A bevel gear in a robot's wrist must sit at its exact mounting distance, but the housing, reducer and gear each bring their own error. A spacer behind the gear takes it up.
- The gear is centred on a reducer's input flange 70 mm across and held by six M5 screws on a 56 mm circle. The spacer lies between the two flat faces, inside the gear's 70 mm recess.
- The middle must stay open to 46 mm, for a shaft and bearing.
- The gap to fill varies from 0.1 to 0.9 mm and must be met within 0.03 mm.
- The joint passes 32 N m at peak.
- It runs in grease and is fitted once.
- One spacer per wrist, 50 wrists a year.

The fitter needs a choice of thicknesses, not one machined part. I use flat rings from stainless shim stock, in steps of 0.05 mm from 0.1 to 0.9 mm. By nominal thickness the nearest ring is then never more than 0.025 mm off. But rolled stock strays by about 0.02 mm at 0.5 mm, which can make that 0.045 mm, over the 0.03 mm allowed. So each ring is deburred, measured with a micrometer and marked with its true thickness, and the fitter picks by that. Where two neighbours in the set measure more than 0.06 mm apart, a ring from another sheet or a pair of thinner ones must fill in between. The nominal ring is 0.5 mm.

The outside is 69.5 mm, which drops freely into the 70 mm recess while the gear itself does the centring. The bore of 46 mm keeps the middle open. Six 5.5 mm holes let the screws pass, so the ring cannot shift and is clamped evenly round each one. About 4 mm of metal remains outside the holes and 2.2 mm inside.

One laser program cuts every thickness, since only the sheet changes. Stainless stock stays clean on the shelf without a coating, which would alter the thickness.

The part in build123d (millimetres):

```python
"""Crown 5 shim."""

import math
from collections import namedtuple
from functools import cache
from build123d import *

CLEARANCE = {3: 3.4, 4: 4.5, 5: 5.5, 6: 6.6, 8: 9, 10: 11, 12: 13.5, 16: 17.5, 20: 22}
COUNTERBORE = {3: 6.5, 4: 8, 5: 10, 6: 11, 8: 15, 10: 18, 12: 20, 16: 26, 20: 33}
ADD = Mode.ADD
CUT = Mode.SUBTRACT
ON_AXIS = ((0, 0),)
LOW = (Align.CENTER, Align.CENTER, Align.MIN)
Screws = namedtuple("Screws", "points d length grip")  # a pattern of socket screws; grip: from under the head to the tapped face
SHIM = 0.5  # as drawn; each is picked from 0.1 to 0.9, in steps of 0.05, until its gear has its mounting distance and backlash


def cos(angle):
    return math.cos(math.radians(angle))


def sin(angle):
    return math.sin(math.radians(angle))


def circle_of(count, pcd, start=None):
    start = 180 / count if start is None else start
    return tuple((pcd / 2 * cos(start + 360 * k / count), pcd / 2 * sin(start + 360 * k / count)) for k in range(count))


def rounds(plane, d, z0, z1, points=ON_AXIS, mode=ADD):
    with Locations(*[plane.location * Pos(x, y, min(z0, z1)) for x, y in points]):
        Cylinder(d / 2, abs(z1 - z0), align=LOW, mode=mode)


def cleared(plane, screws, sunk=0):
    """The clearance holes of a pattern; the plane is the tapped face, and the heads lie grip above it, in counterbores if sunk."""
    rounds(plane, CLEARANCE[screws.d], 0, screws.grip, screws.points, CUT)
    if sunk:
        rounds(plane, COUNTERBORE[screws.d], screws.grip, screws.grip + sunk, screws.points, CUT)


def piece(builder):
    """The one solid that a builder holds."""
    (solid,) = builder.solids()
    return solid


@cache
def make_flat_ring(bore, outside, t, screws=None):
    """A flat ring, with clearance holes if screws are given."""
    with BuildPart() as ring:
        rounds(Plane.XY, outside, 0, t)
        rounds(Plane.XY, bore, 0, t, mode=CUT)
        if screws:
            cleared(Plane.XY, screws)
    return piece(ring)


Sleeve = namedtuple("Sleeve", "d face bore screws")  # an input with a flange, to which a gear is screwed at z = face
SLEEVE_5 = Sleeve(70, -18, 22, Screws(circle_of(6, 56), 5, 10, 5))
CROWN_5_BORE = 46
sleeve = SLEEVE_5
bore = CROWN_5_BORE

result = make_flat_ring(bore, sleeve.d - 0.5, SHIM, sleeve.screws)
```
